- The motor's pinion in a robot joint: it drives three planets.
- Datum: the front end face of the motor shaft, 8 mm across.
- Shaft bore: 5.1 mm down to 4.3 deep, then 5.0 mm down to 9.0.
- Planets: 24 teeth, module 0.3, 20°, shifted by 0.537 modules, on a 14.7 mm circle, from 2.45 to 9.45 in front of the datum. The sun has 24 teeth too.
- The carrier's floor turns at 9.7 in front; its rear plate has an 8.6 mm bore. From there the carrier and its planets can float 0.2 to the rear.
- Torque: 0.55 N m continuous, 1.75 N m for two seconds, both ways, at up to 5,600 rpm.
- The planets slide on from the front.
- Greased, no flank grinding; 5,000 a year.

At 1.75 N m each of the three meshes carries 1,750 / (3 x 3.6) = 160 N, on teeth less than 0.7 mm deep. I hob them from 16MnCr5 and give them a thin case, about 0.1 mm. The teeth have no shift, which puts them on the given circle.

The toothed part is 9.4 mm long. It stands on the shaft's end face and covers the planets to within 0.05 mm, with 0.3 mm left to the carrier's floor, or 0.1 mm when the carrier has floated to the rear. The front has a 0.2 mm lead-in.

Gear and shank are one piece. The shank is thinner than the tooth roots, so the hob runs out freely behind the teeth. It is ground to 5.03 mm and pressed in 8.4 mm deep, gripping over the last 4 mm. Peak torque twists it at 16 x 1,750 / (π x 5³) = 71 MPa. The grip of the press fit is to be proved by a torque test.

CAD program (build123d, mm):

```python
"""Input sun. The front face of its teeth is at z = 0 and the shank points down; the datum, the shaft's end face, is at z = -9.4.

A name that ends in _AT is a depth behind the face of the joint's front ring.
"""

from math import acos, cos, degrees, pi, radians, sin, tan
from typing import NamedTuple
from build123d import *

LEAD_IN = 0.3
RING_RATIO = 3
PRESSURE_ANGLE = 20
DEDENDUM = 1.25
TOOTH_LEAD_IN = 0.7
PRESS = 0.03
IN_M, IN_Z, IN_BACKLASH = 0.3, 24, 0.015
IN_PCD = 14.7  # the planets' teeth are shifted out, which leaves a rim of 1.3 tooth depths round the needles
THRUST_AT, THRUST_WASHER = 33.6, (12, 26, 0.5)
IN_SUN_AT, IN_SHANK_D, IN_SHANK_L = 24.7, 5, 8.4
FRONT_BEARING_AT = THRUST_AT + THRUST_WASHER[2]
DOWN = (Align.CENTER, Align.CENTER, Align.MAX)


def polar(radius, angle):
    return radius * cos(radians(angle)), radius * sin(radians(angle))


def spread(count, first=0):
    return [first + 360 * k / count for k in range(count)]


def half_section(corners, front=0):
    """The sketch of a turned piece, from corners (diameter, depth), with a chamfer or a negative corner radius as a third size."""
    with BuildSketch(Plane.XZ) as sketch:
        with BuildLine():
            Polyline(*[(d / 2, front - depth) for d, depth, *_ in corners], close=True)
        make_face()
        for d, depth, *size in corners:
            if size:
                corner = sketch.vertices().sort_by_distance((d / 2, front - depth))[0]
                chamfer(corner, size[0]) if size[0] > 0 else fillet(corner, -size[0])
    return sketch.sketch


def involute(angle):
    return tan(angle) - angle


class Gear(NamedTuple):
    """Involute teeth. For a ring gear the sizes are those of its opening, and the backlash is negative."""
    module: float
    teeth: int
    shift: float
    backlash: float

    def radius(self, modules):
        """The radius so many modules outside the middle of the teeth."""
        return self.module * (self.teeth / 2 + self.shift + modules)

    def lead_in(self):
        """The chamfer on the ends of the teeth, which lets them slide into mesh."""
        return round(TOOTH_LEAD_IN * self.module, 1)

    def base(self):
        return self.module * self.teeth / 2 * cos(radians(PRESSURE_ANGLE))

    def flank(self, low, high, shares):
        """Points (radius, angle from the middle of the tooth) between two radii."""
        pressure = radians(PRESSURE_ANGLE)
        at_base = (pi / 2 + 2 * self.shift * tan(pressure) - self.backlash / self.module) / self.teeth + involute(pressure)
        return [(r, degrees(at_base - involute(acos(min(self.base() / r, 1))))) for r in (low + (high - low) * share for share in shares)]


def stage(module, teeth, pin_pcd, backlash, sun_share):
    """Sun, planet and ring of one stage, shifted so that the planets run on that circle; the sun takes its share of the shift."""
    pressure = radians(PRESSURE_ANGLE)
    working = acos(2 * module * teeth * cos(pressure) / pin_pcd)
    shift = (involute(working) - involute(pressure)) * teeth / tan(pressure)
    sun, planet = round(sun_share * shift, 3), round((1 - sun_share) * shift, 3)
    return Gear(module, teeth, sun, backlash), Gear(module, teeth, planet, backlash), Gear(module, RING_RATIO * teeth, sun + 2 * planet, -backlash)


IN_SUN, IN_PLANET, IN_RING = stage(IN_M, IN_Z, IN_PCD, IN_BACKLASH, 0)


def gear_sketch(gear, z=0):
    """A spur gear with round roots and a tooth on +x."""
    tip, root, step = gear.radius(1), gear.radius(-DEDENDUM), 360 / gear.teeth
    foot = max(gear.base(), gear.radius(-1))
    side = gear.flank(foot, tip, (0, 0.1, 0.35, 0.65, 1))
    with BuildSketch(Plane.XY.offset(z)) as sketch:
        with BuildLine():
            for a in spread(gear.teeth):
                Spline(*[polar(r, a - half) for r, half in side])
                ThreePointArc(polar(tip, a - side[-1][1]), polar(tip, a), polar(tip, a + side[-1][1]))
                Spline(*[polar(r, a + half) for r, half in side[::-1]])
                ThreePointArc(polar(foot, a + side[0][1]), polar(root, a + step / 2), polar(foot, a + step - side[0][1]))
        make_face()
    return sketch.sketch


def lead_in_sketch(gear, depth, way=1, front=0):
    """What the lead-in takes off the tips of a gear's teeth, at its front (1) or rear (-1) face."""
    size, tip = gear.lead_in(), 2 * gear.radius(1)
    return half_section([(tip - 4 * size, depth - way * size), (tip + 2 * size, depth - way * size), (tip + 2 * size, depth + 2 * way * size)], front)


width = FRONT_BEARING_AT - IN_SUN_AT
with BuildPart() as sun:
    extrude(gear_sketch(IN_SUN), -width)
    revolve(lead_in_sketch(IN_SUN, 0), Axis.Z, mode=Mode.SUBTRACT)
    with Locations((0, 0, -width)):
        Cylinder((IN_SHANK_D + PRESS) / 2, IN_SHANK_L, align=DOWN)
    chamfer(sun.edges().group_by(Axis.Z)[0], LEAD_IN)

result = sun.part
```
